Your part surrounds a hot block and hangs its heating plate from a plastic case that softens near 95 °C. It runs at 100 °C, 125 °C in a fault. Origin: centre of the plate's top face, z up, mm.

Block: 47 x 71 x 32, on the plate, lifted out upwards. Plate: 70 x 80 x 7.8, with 3.5 holes on 61 x 70 for 2.9 x 16 tapping screws and 0.5 washers. A 2 mm rubber ring on it must be squeezed to 1.6.

Case: deck underside at z 14.8, opening 52.5 x 76.5 with a rim up to z 20. Four 6 mm bosses at (±12, ±45) end at z 6.3, with pilots for 2.9 x 9.5 screws. Side walls stand at y ±51.6. Two more 6 mm bosses run from the deck down past the plate at (-24, ±46). The hinge's trough fills the space behind x -31.3 between y ±31.2, from z 10.1 up. Sponge under the deck goes from 3 to 2 mm.

100 N on a corner tube pulls 74 N at one boss and 58 N at one plate screw. 3,000 a year.

It must stay stiff at 100 °C and survive 125 °C while insulating the case, so it is moulded in flame-retardant PBT with 30% glass.

The 2 mm wall rises level with the block's top. The pocket leaves 0.35 mm a side at its mouth and 0.63 mm at the foot, since the core draws out downwards. Four spacers stand on the plate and stop the wall 1.6 mm above it, which sets the ring's squeeze. Each gives its screw 16 - 8.3 = 7.7 mm of thread.

A 2.2 mm flange with its top at z 12.8 leaves 2 mm for the sponge. Its cups, 6.5 mm deep, take the bosses with 0.3 mm of play, so the bosses and not the sponge set the height.

The worst boss load bends the flange with 74 x 7 = 518 N mm. On half the 35 mm tab that is about 37 MPa, to be tested hot. This pull stretches the flange's underside, and a sharp corner with the wall is where glass-filled PBT cracks first. Next to the cups the underside therefore meets the wall in a 0.5 mm radius, like the one on top.

CAD program (CadQuery, mm):

```python
"""Collar. The heating plate's face lies at z = 0.

BLOCK_TOP, TRAY_Z, SEAT_Z, FLANGE_Z and the z of around() count from the table, 59 mm lower.
"""

from math import radians, tan
import cadquery as cq

WALL = 2.2
FINE_DRAFT = 0.5
TAPER = tan(radians(FINE_DRAFT))
TRAY_Z = 76
BOSS_D = 6
CLEAR_D = 3.4
BLOCK_TOP = 91
BLOCK_L = 47
BLOCK_W = 71
BLOCK_H = 32
SEAT_Z = BLOCK_TOP - BLOCK_H
BLOCK_PLAY, COLLAR_WALL = 0.35, 2
COLLAR_L, COLLAR_W = (size + 2 * (BLOCK_PLAY + COLLAR_WALL) for size in (BLOCK_L, BLOCK_W))
COLLAR_R, POCKET_R = 1.5, 0.8
FLANGE_TABS, FLANGE_T, TIE_T = (35, 101, 5.5), 2.2, 1.2
COLLAR_GRID, CUP_BORE, CUP_WALL, CUP_DEPTH = (24, 90, 2, 2), 6.6, 1.8, 6.5
SEAL_W = 3.3
DECK_SEAL_GAP = 2
PLATE_SEAL_GAP = 1.6
FLANGE_Z = TRAY_Z - WALL - DECK_SEAL_GAP
PLATE_GRID = (61, 70, 2, 2)
SPACER_PILOT = 2.5


def around(length, width, z, more=0):
    """Length and width at height z of a wall of the collar that has these sizes at its top, with more on each side."""
    return [size + 2 * ((BLOCK_TOP - z) * TAPER + more) for size in (length, width)]


def rounded_block(length, width, radius, z, height, taper=0):
    """Block with rounded corners that stands on height z."""
    outline = cq.Sketch().rect(length, width).vertices().fillet(radius)
    return cq.Workplane(origin=(0, 0, z)).placeSketch(outline).extrude(height, taper=taper)


def cones(sizes, z, bottom_radius, top_radius, height):
    """Grid of cones that stand on height z."""
    cone = cq.Solid.makeCone(bottom_radius, top_radius, height)
    return cq.Workplane(origin=(0, 0, z)).rarray(*sizes).eachpoint(lambda place: cone.moved(place), True)


top, under = FLANGE_Z - SEAT_Z, FLANGE_Z - SEAT_Z - FLANGE_T
waist = (*around(COLLAR_L, COLLAR_W, SEAT_Z + under), COLLAR_R)
collar = rounded_block(*waist, under, BLOCK_H - under, FINE_DRAFT).faces(">Z").edges().fillet(0.5)

# The wall's foot presses the plate's seal as far as four spacers allow, which ribs tie to it
foot_h = under - PLATE_SEAL_GAP
ribs = (
    cq.Workplane(origin=(0, 0, under))
    .rarray(1, PLATE_GRID[1], 1, 2)
    .rect(PLATE_GRID[0], TIE_T)
    .extrude(foot_h, taper=FINE_DRAFT)
)
foot = rounded_block(*waist, under, foot_h, FINE_DRAFT).union(ribs).rotate((0, 0, under), (1, 0, under), 180)
collar = collar.union(foot).union(cones(PLATE_GRID, 0, BOSS_D / 2, BOSS_D / 2 + under * TAPER, under))

# Flange for the deck's seal, with four cups that take the housing's bosses
slots = (
    cq.Workplane(origin=(0, 0, under))
    .rarray(1, PLATE_GRID[1], 1, 2)
    .slot2D(PLATE_GRID[0] + CUP_BORE, CUP_BORE)
    .extrude(FLANGE_T)
)
flange = (
    rounded_block(*around(COLLAR_L, COLLAR_W, FLANGE_Z, SEAL_W), COLLAR_R + SEAL_W, under, FLANGE_T)
    .union(rounded_block(*FLANGE_TABS, under, FLANGE_T))
    .union(slots)
)
collar = collar.union(flange)
collar = collar.edges(
    cq.selectors.BoxSelector(
        (-COLLAR_L / 2 - 1, -COLLAR_W / 2 - 1, top - 0.1),
        (COLLAR_L / 2 + 1, COLLAR_W / 2 + 1, top + 0.1),
    )
).fillet(0.5)
# The bosses' pull stretches the underside, so its corners with the wall next to the cups are rounded too
collar = collar.edges(
    cq.selectors.BoxSelector(
        (-1, -COLLAR_W / 2 - 1, under - 0.1),
        (1, COLLAR_W / 2 + 1, under + 0.1),
    )
).fillet(0.5)

cup_r, cup_h = CUP_BORE / 2 + CUP_WALL, CUP_DEPTH + FLANGE_T
collar = (
    collar.union(cones(COLLAR_GRID, top - cup_h, cup_r, cup_r + cup_h * TAPER, cup_h))
    .cut(cones(COLLAR_GRID, top - CUP_DEPTH, CUP_BORE / 2, CUP_BORE / 2 + CUP_DEPTH * TAPER, CUP_DEPTH))
    .cut(cq.Workplane().rarray(*COLLAR_GRID).circle(CLEAR_D / 2).extrude(top))
    .cut(cones(PLATE_GRID, 0, SPACER_PILOT / 2, SPACER_PILOT / 2 - top * TAPER, top))
    .cut(rounded_block(*around(BLOCK_L, BLOCK_W, SEAT_Z, BLOCK_PLAY), POCKET_R, 0, BLOCK_H, FINE_DRAFT))
)

result = collar
```
